- Swings on a pin and turns a piston's stroke into grip. One design serves both sides of the gripper, turned half round.
- Datum: pivot axis. The pin is 1.98 mm and crosses a slot 4.0 mm wide, whose floor is 3.2 mm behind the pivot.
- Drive: a 1 mm roller, parallel to the pin, on a line 7 mm inboard. It moves from 1.88 mm forward (finger 15° out) to 0.61 mm back (5° in).
- The roller sits in a tongue 1.2 mm thick on the slot's middle plane. This finger may use one side of the tongue only; the opposite finger, pivoted 14 mm away, has the other.
- Jaws: two M2 × 0.4 screws from either face, 8.5 and 13.5 mm forward of the pivot; fingertip at 16 mm.
- Moment: up to 0.064 N m, 180 cycles a minute, greased.
- 24,000 a year.

At 24,000 a year this bell crank suits metal injection moulding in stainless 420, hardened for the roller and pin. The mould needs 0.5° of draft, so the sides, jaw faces and the arm's inner face carry 0.12 mm of stock and are ground flat.

The finger is 4 mm deep and 3.92 wide, 0.08 less than the slot. The arm is thinned to 1.3 mm against one side, which puts its inner face 0.06 mm from the tongue. Even the full 64 N mm on its 1.3 × 4 mm section gives only 18 MPa.

The fork is a slot, because the roller's distance from the pivot grows from 7.0 to 7.25 mm over the swing, and its end is open so that it slips over the roller. It is sawn 1.05 mm wide, and a moulded vee leads the roller in.

The pivot bore can't be ground at this size, so it is reamed to 2.03 mm before hardening and runs with 0.05 mm of play. The jaw threads go right through, for screws from either face.

CAD program (CadQuery, mm):

```python
"""Finger. Origin: middle of the pivot bore."""

from math import radians, sqrt, tan
import cadquery as cq

EDGE = 0.2
SLOT_W = 4
PIN_HOLE_D, PIN_SINK_D = 2, 2.4
FINGER_L, FINGER_T, FINGER_W = 16, 4, SLOT_W - 0.08
HEEL_R, TIP_R = 1, 0.4
DRAFT, FINGER_STOCK = 0.5, 0.12  # of the moulding: its taper, and the stock on the faces that are ground
FINGER_BORE_D = PIN_HOLE_D + 0.03  # too small to grind after hardening, so it runs with 0.05 of play
M2 = 2
M2_SINK_D = 2.3
JAW_HOLE_END, JAW_HOLE_PITCH = 2.5, 5  # M2 x 0.4 jaw threads
JAW_HOLES = [JAW_HOLE_END + n * JAW_HOLE_PITCH - FINGER_L for n in range(2)]
HUB_L, ARM_L, ARM_T, CROOK_R = 4, 8.3, 1.3, 1
JAW_FACE_Z = -FINGER_T / 2 - CROOK_R  # the ground inner face runs out in the crook
ROLLER_D = 1
FORK_W, FORK_ROOT, FORK_LEAD = ROLLER_D + 0.05, 6.6, 0.3


def arm_relief(length, thickness):
    """The cut that thins the arm to one side, so that it flanks the rod's tongue."""
    return (
        cq.Workplane("XY", origin=(HUB_L, thickness - FINGER_W / 2, -FINGER_T))
        .polyline([(0, 0), (length, 0), (length, FINGER_W), (-FINGER_W * tan(radians(DRAFT)), FINGER_W)])
        .close()
        .extrude(2 * FINGER_T)
        .edges("|Z and <Y")
        .fillet(CROOK_R / 2)
    )


def finger_blank():
    """The bell crank, drafted from its flat side, with stock on the jaw faces. The arm points to +x, the finger to -z."""
    half, jaw = FINGER_T / 2, FINGER_T / 2 + FINGER_STOCK
    vee = (FORK_W + 2 * FORK_LEAD) / sqrt(2)
    bevel = 45 - DRAFT / 2  # of the edges on the flat side
    parting_y = EDGE - FINGER_W / 2

    outline = (
        cq.Sketch()
        .polygon([
            (-jaw, half), (-jaw, -FINGER_L), (jaw, -FINGER_L), (jaw, -half),
            (ARM_L, -half), (ARM_L, half), (-jaw, half),
        ])
        .vertices(">>X[1] and >>Y[1]").fillet(CROOK_R).reset()
        .vertices("<X and >Y").fillet(HEEL_R).reset()
        .vertices(">X or <Y").fillet(TIP_R + FINGER_STOCK).reset()
    )
    blank = (
        cq.Workplane("XZ", origin=(0, parting_y, 0))
        .placeSketch(outline)
        .extrude(EDGE - FINGER_W, taper=DRAFT)
        .faces(">Y").edges()
        .chamfer(EDGE)
    )
    blank = blank.union(
        cq.Workplane("XZ", origin=(0, parting_y, 0)).placeSketch(outline).extrude(EDGE, taper=bevel)
    )

    # a vee leads the roller into the fork
    lead = cq.Sketch().rect(vee, vee, angle=45).vertices().fillet(TIP_R).reset()
    for depth, taper in ((-FINGER_W, DRAFT), (EDGE + FINGER_STOCK, bevel)):
        blank = blank.cut(
            cq.Workplane("XZ", origin=(ARM_L, parting_y, 0)).placeSketch(lead).extrude(depth, taper=-taper)
        )
    return blank


# Ground flat and square: both jaw faces and the arm's inner face
finger = (
    finger_blank()
    .cut(cq.Workplane("XY").box(FINGER_T, 2 * FINGER_W, 3 * FINGER_L).translate((-FINGER_T, 0, 0)))
    .cut(
        cq.Workplane("XY")
        .box(FINGER_T, 2 * FINGER_W, FINGER_L, centered=(True, True, False))
        .translate((FINGER_T, 0, JAW_FACE_Z - FINGER_L))
    )
    .cut(arm_relief(ARM_L, ARM_T))
)

# Fork, pivot bore and jaw threads
finger = finger.cut(
    cq.Workplane("XZ", origin=(ARM_L, 0, 0))
    .slot2D(2 * (ARM_L - FORK_ROOT) + FORK_W, FORK_W)
    .extrude(FINGER_W)
)
for side in (-1, 1):
    flank = cq.Plane((0, side * FINGER_W / 2, 0), (1, 0, 0), (0, side, 0))
    finger = (
        finger.copyWorkplane(cq.Workplane(flank))
        .pushPoints([(0, 0)])
        .cskHole(FINGER_BORE_D, PIN_SINK_D, 90)
    )
for side in (-1, 1):
    jaw_face = cq.Plane((side * FINGER_T / 2, 0, 0), (0, 0, 1), (side, 0, 0))
    finger = (
        finger.copyWorkplane(cq.Workplane(jaw_face))
        .pushPoints([(z, 0) for z in JAW_HOLES])
        .cskHole(M2, M2_SINK_D, 90)
    )

result = finger
```
